The top frame of a small outdoor robot is built from 20 x 20 mm slotted aluminium bars. This part joins two bars at a right angle, and each robot has twelve such joints: 240 parts a year.

Take the inside corner where the two bar faces meet as the datum, with the bars' common side face as z 0.
- Each bar has a 5 mm slot along its inner face, centred at z 10, that takes M4 slot nuts anywhere along it.
- Nothing may stand out past the bars' sides, z 0 to 20.
- Screws have 7.6 mm heads and are driven straight, with the second bar already in place.
- Lifted by one rail, the laden robot puts 39 N on a joint, pulling one bar off the other.
- Legs may reach 40 mm along each bar.

A plain angle bracket would take the 39 N pull in its one fold, on a lever of almost 20 mm, so I fold a flange along each leg of a triangular web. The web holds the two flanges square, and its open side leaves a straight path for the driver.

The legs are 32 mm long, with the screw 20 mm from the corner and 10 mm up, on the slot's centre. The 7.6 mm head then clears the web by 4.7 mm. Flanges are 18 mm high, inside the bars' 20.

With 1.5 mm 5052-H32 the pull bends a 27.5 mm long flange on a 7 mm lever: 39 x 7 / 10.3 mm³ = 26 MPa, which is low for this alloy. Both flanges start 4.5 mm from the corner, past the 3 mm bend zone, so the two folds don't run into each other.

It is laser-cut and bent, then tumbled to take the edges off, because hands will lift the robot here.

CAD program (CadQuery, mm):

```python
"""Gusset. A triangular web with a flange folded up along each leg."""

import math

import cadquery as cq

CLEAR = {3: 3.4, 4: 4.5, 5: 5.5, 8: 9}  # clearance holes by thread
SHEET_T, SHEET_R = 1.5, 1.5  # thin sheet and its inside bend radius
PROFILE = 20
GUSSET, GUSSET_H, GUSSET_RELIEF, GUSSET_HOLE = 32, 18, 4.5, 20  # leg, flange height, flange's start, screw from the corner

bend = SHEET_T + SHEET_R
inner_mid = bend - SHEET_R * math.sqrt(0.5)
outer_mid = bend - bend * math.sqrt(0.5)

gusset = (
    cq.Workplane("XY")
    .polyline([(GUSSET_RELIEF, bend), (GUSSET, bend), (bend, GUSSET), (bend, GUSSET_RELIEF)])
    .close()
    .extrude(SHEET_T)
)
for plane, way in (("YZ", 1), ("XZ", -1)):
    flange = (
        cq.Workplane(plane)
        .workplane(offset=way * GUSSET_RELIEF)
        .moveTo(0, bend)
        .lineTo(0, GUSSET_H)
        .lineTo(SHEET_T, GUSSET_H)
        .lineTo(SHEET_T, bend)
        .threePointArc((inner_mid, inner_mid), (bend, SHEET_T))
        .lineTo(bend, 0)
        .threePointArc((outer_mid, outer_mid), (0, bend))
        .close()
        .extrude(way * (GUSSET - GUSSET_RELIEF))
    )
    gusset = gusset.union(flange)
for plane in ("YZ", "XZ"):
    screw = (
        cq.Workplane(plane)
        .center(GUSSET_HOLE, PROFILE / 2)
        .circle(CLEAR[4] / 2)
        .extrude(bend, both=True)
    )
    gusset = gusset.cut(screw)

result = gusset
```
